The motor driver of a model race car sits above its two motors, on a deck that this task covers. Datum: floor under the rear axle's middle, x right, y forward, z up, in mm.

- Front supports: two bosses, tops at z 47.5, with 2.9 screws at (±33, 51).
- Rear support: an upright face at y −17, with 2.2 screws at x ±19.5, z 39.
- Driver: M3 screws at (±24, 19.5) and (±24, 55.5), on 7 mm spacers, with nuts beneath.
- Encoders stand either side at y 23, z 50. They are 16.5 across, and their inner ends are at x ±29.5.
- The motors' tops are at z 39.3; the driver's screws end 2.3 above them.
- Hirers lean on it: 50 N anywhere between the supports, without the screws touching the motors.
- 1,500 a year, at low tooling cost.

One sheet with one bend reaches both supports: a level deck on the front bosses and a flange down the rear face. Laser cutting and a press brake need no dedicated tool, which suits 1,500 a year. I use 1.5 mm 5052-H32, which bends well at a 1.5 mm inside radius.

The deck is 56 mm wide, so it passes between the encoders with 1.5 mm each side. Ahead of them it widens to 76 mm, to reach the front screws.

The flange is 70 mm wide. Its screws sit in level slots, which take up sideways tolerance. Reliefs 1.5 mm wide free the bend from the flange's ears.

A star of slots is cut in the rear of the deck. Across the slanted pair only about 23 mm of metal is left; 50 N there gives about 85 MPa, well below the alloy's yield of some 190 MPa. At mid-span 50 N bends the deck about 0.3 mm, against the 2.3 mm gap.

CAD program (CadQuery, mm):

```python
"""Rear bracket; z = 0 is the deck's underside, 47.5 above the floor."""

import math

import cadquery as cq

SIDES = (-1, 1)  # left, right
M3_FREE = 3.4
POD_REAR = -11
BRACE_T = 6
SHEET, BEND_R = 1.5, 1.5
BRACKET_Z, BRACKET_W, BRACKET_FRONT = 47.5, 56, 60
BRACKET_REAR = POD_REAR - BRACE_T
BRACKET_EAR_W, BRACKET_EAR_Y, BRACKET_SCREW = 76, 45, (33, 51)
APRON_W, APRON_LOW, APRON_SLOT, APRON_SLOT_Z, RELIEF = 70, 34, (17.5, 30), 39, 1.5
STAR_Y, VENT_W = 1, 2
VENTS = [((0, 5.5), (0, 10.5)), ((0, -5.5), (0, -10.5))] + [
    ((s * a, b), (s * c, d)) for s in SIDES for a, b, c, d in ((5.5, 0, 10.5, 0), (12.5, -5.5, 24, -5.5), (10.5, 5.5, 24, 1.5))]
DRIVER_Y = 37.5
DRIVER_HOLES = [(x, y) for x in (-24, 24) for y in (-18, 18)]


def slots(plane, width, *ends):
    """Slots, each between the centres of its two ends."""
    for (ax, ay), (bx, by) in ends:
        length = math.hypot(bx - ax, by - ay) + width
        angle = math.degrees(math.atan2(by - ay, bx - ax))
        plane = plane.moveTo((ax + bx) / 2, (ay + by) / 2).slot2D(length, width, angle)
    return plane.extrude(SHEET)


def both_sides(half):
    return [*half, *[(-x, y) for x, y in reversed(half)]]


def bracket_top(rear):
    """The bracket's deck, from its front edge back to y = rear."""
    half, ear = BRACKET_W / 2, BRACKET_EAR_W / 2
    inner_corners = cq.selectors.BoxSelector(
        (-half - 1, BRACKET_EAR_Y - 1, -1), (half + 1, BRACKET_EAR_Y + 1, SHEET + 1))
    deck = (
        cq.Workplane("XY")
        .polyline(both_sides([(half, rear), (half, BRACKET_EAR_Y), (ear, BRACKET_EAR_Y), (ear, BRACKET_FRONT)]))
        .close()
        .extrude(SHEET)
        .edges("|Z").edges(inner_corners).fillet(2)
        .edges("|Z").edges("<X or >X").fillet(3)
    )
    vents = slots(cq.Workplane("XY"), VENT_W, *[((a, b + STAR_Y), (c, d + STAR_Y)) for (a, b), (c, d) in VENTS])
    return (
        deck.cut(vents)
        .pushPoints([(0, STAR_Y)])
        .circle(4 / 2)
        .cutBlind(SHEET)
        .pushPoints([(x, DRIVER_Y + y) for x, y in DRIVER_HOLES] + [(s * BRACKET_SCREW[0], BRACKET_SCREW[1]) for s in SIDES])
        .circle(M3_FREE / 2)
        .cutBlind(SHEET)
    )


def bracket_apron():
    """The slotted rear flange, seen from behind; its ears stand up beside the bend."""
    half, out, root, top = BRACKET_W / 2, APRON_W / 2, BRACKET_Z - BEND_R, BRACKET_Z + SHEET
    origin = (0, BRACKET_REAR, -BRACKET_Z)
    apron = (
        cq.Workplane("XZ", origin=origin)
        .polyline(both_sides([(half, root), (half, root - 0.5), (half + RELIEF, root - 0.5), (half + RELIEF, top), (out, top), (out, APRON_LOW)]))
        .close()
        .extrude(SHEET)
        .edges("|Y and >Z").edges("<X or >X").fillet(1)
        .edges("|Y and <Z").fillet(3)
    )
    return apron.cut(slots(
        cq.Workplane("XZ", origin=origin), 2.5,
        *[((s * APRON_SLOT[0], APRON_SLOT_Z), (s * APRON_SLOT[1], APRON_SLOT_Z)) for s in SIDES]))


tangent = BRACKET_REAR + BEND_R
bend = (
    cq.Workplane("XZ", origin=(0, tangent, 0))
    .moveTo(0, SHEET / 2)
    .rect(BRACKET_W, SHEET)
    .revolve(90, (0, -BEND_R), (1, -BEND_R))
)

result = bracket_top(tangent).union(bend).union(bracket_apron())
```
